- Two of these, face to face, close the magnetic path of a 480 W transformer.
- Winding spool: bore 15.4, length 31.8, cheeks 32.1 across. The halves enter it from both ends and meet at its middle.
- Holder: the pair lies on its side in a moulded pocket 44.8 long (along the spool's axis) and 15 wide.
- Height above the pocket's floor: 49 at most.
- Drive: ±195 V square wave on 24 turns, at 91 kHz or more.
- Magnetising inductance wanted: 0.3–0.5 mH.
- Runs hot in still air; glued, no other load.
- Quantity: 60,000 a year.

At 91 kHz solid metal would overheat from eddy currents, so the material is MnZn ferrite, pressed along the spool's axis and fired. Nothing is undercut in that direction.

- **Centre leg:** round, 14.6 in diameter, 167 mm². Peak flux is 195 / (4 × 91,000 × 24 × 0.000167) = 0.13 T, well below ferrite's saturation.
- **Return path:** the back is 5.8 thick and 14.8 wide, 86 mm² to each side. Each outer leg has about 88 mm². Both match half the centre leg, so no place chokes the flux.
- **Window:** 33.3 across and 16.5 deep, which leaves the spool 0.6 all round and at each end.
- **Outside:** 44 × 14.8 × 22.3, with 0.1 of play on each side in the pocket at nominal size. That is too little for fired ferrite: at ±2% the width can reach 15.1, which is 0.1 more than the pocket, and at the usual ±0.2 on each half's height a pair can reach 45.0, which is 0.2 more. The core keeps its size, which is that of the common ETD 44, and the holder's designer is asked to open the pocket to 15.4 wide and 45.2 long. The widest core then has 0.3 to spare in all, and the longest pair 0.2.
- **Gap:** the centre leg is ground 0.15 below the outer legs, 0.3 for the pair. The gap alone gives µ₀ × 24² × 0.000167 / 0.0003 = 0.40 mH.

The model, in CadQuery:

```python
"""Core half."""

import cadquery as cq

PLAY = 0.1
CORE_W, CORE_T, CORE_H, LEG_D, WINDOW_D, WINDOW_H, AIR_GAP = 44, 14.8, 22.3, 14.8, 33.3, 16.5, 0.3

window = cq.Workplane("XY").circle(WINDOW_D / 2).extrude(WINDOW_H)
leg = cq.Workplane("XY", origin=(0, 0, AIR_GAP / 2)).circle(LEG_D / 2 - PLAY).extrude(WINDOW_H)

result = (
    cq.Workplane("XY")
    .box(CORE_T, CORE_W, CORE_H, centered=(True, True, False))
    .cut(window)
    .union(leg)
)
```
